Four servos stand on edge round the mast and move the swashplate. Each needs a bracket, so that is twenty a year.

Datum is the servo's output axis, which is level; x runs along the servo, positive beyond the output end. The servo's body is 40.4 x 20 mm, centred at x = -10.1. Its ears have four holes on 49.5 x 10 and lie against the back of the bracket, while the output reaches out through the front.

The deck is 21 mm below the axis, with 3.4 mm holes at x = -5 and 12. A ring that ties all four brackets lies 27 mm above the axis, with a hole at x = 6. All three holes are 3 mm in front of the ears.

At stall the servo pushes 200 N up or down, 10 mm from its axis and 16 mm in front of the holes' plane. Slack here is slack in the controls.

A flat plate standing on its edge does the whole job. With the ears on its back and the holes 3 mm ahead of them, 6 mm of thickness puts the edge threads in the middle, with 1.5 mm either side of each M3.

The push acts 16 mm in front, so it tips the plate with 200 × 0.016 = 3.2 N m. A 6 mm foot alone would resist that poorly. The ring 48 mm above the deck takes it with about 67 N, so the plate is carried up to 27 mm at its output end for one M3 screw.

The window is 41 x 20.6 mm, which lets the body in with 0.3 mm all round. Beyond the foot the plate narrows to 28 mm, leaving 3.7 mm above and below the window. The ears' four holes are tapped M3, so no nuts are needed. It is milled from 6061 plate.

The part in CadQuery (millimetres):

```python
"""Servo mount, drawn lying: the servo's output axis is the z axis, y points up, and the ears bear on the face at z = 0."""

import cadquery as cq

PITCH = {2.5: 0.45, 3: 0.5, 4: 0.7, 5: 0.8, 6: 1.0, 8: 1.25}
TOWER_TOP = 436
SERVO_MID = -10.1
SERVO_WINDOW = (41, 20.6)
SERVO_HOLES = (49.5, 10)
SERVO_Z = 461
DECK_T = 4
MOUNT_T = 6
MOUNT_TOP = 27
MOUNT_FOOT_X = (-5, 12)
MOUNT_TIE_X = 6
DECK_TOP = TOWER_TOP + DECK_T


def drill(body, points, way, d, depth):
    for p in points:
        plane = cq.Plane(origin=p, normal=way)
        body = body.cut(cq.Workplane(plane).circle(d / 2).extrude(depth))
    return body


def tap(body, points, way, d, depth):
    """Blind threads; the tap drill runs two pitches further."""
    body = drill(body, points, way, d, depth)
    return drill(body, points, way, d - PITCH[d], depth + 2 * PITCH[d])


def servo_opening(thickness):
    middle = cq.Workplane("XY", origin=(SERVO_MID, 0, 0))
    window = middle.rect(*SERVO_WINDOW).extrude(thickness).edges("|Z").fillet(1.7)
    holes = middle.rarray(*SERVO_HOLES, 2, 2).circle(3 / 2).extrude(thickness)
    return window.union(holes)


foot = DECK_TOP - SERVO_Z
mount = (
    cq.Workplane("XY")
    .polyline([(-39, -14), (-11, -14), (-11, foot), (18.5, foot), (18.5, MOUNT_TOP), (-2, MOUNT_TOP), (-2, 14), (-39, 14)])
    .close()
    .extrude(MOUNT_T)
    .edges("|Z")
    .filter(lambda e: abs(e.Center().y) < 15)
    .fillet(3.5)
    .cut(servo_opening(MOUNT_T))
)
mount = tap(mount, [(x, foot, MOUNT_T / 2) for x in MOUNT_FOOT_X], (0, 1, 0), 3, 8)
mount = tap(mount, [(MOUNT_TIE_X, MOUNT_TOP, MOUNT_T / 2)], (0, -1, 0), 3, 8)

result = mount
```
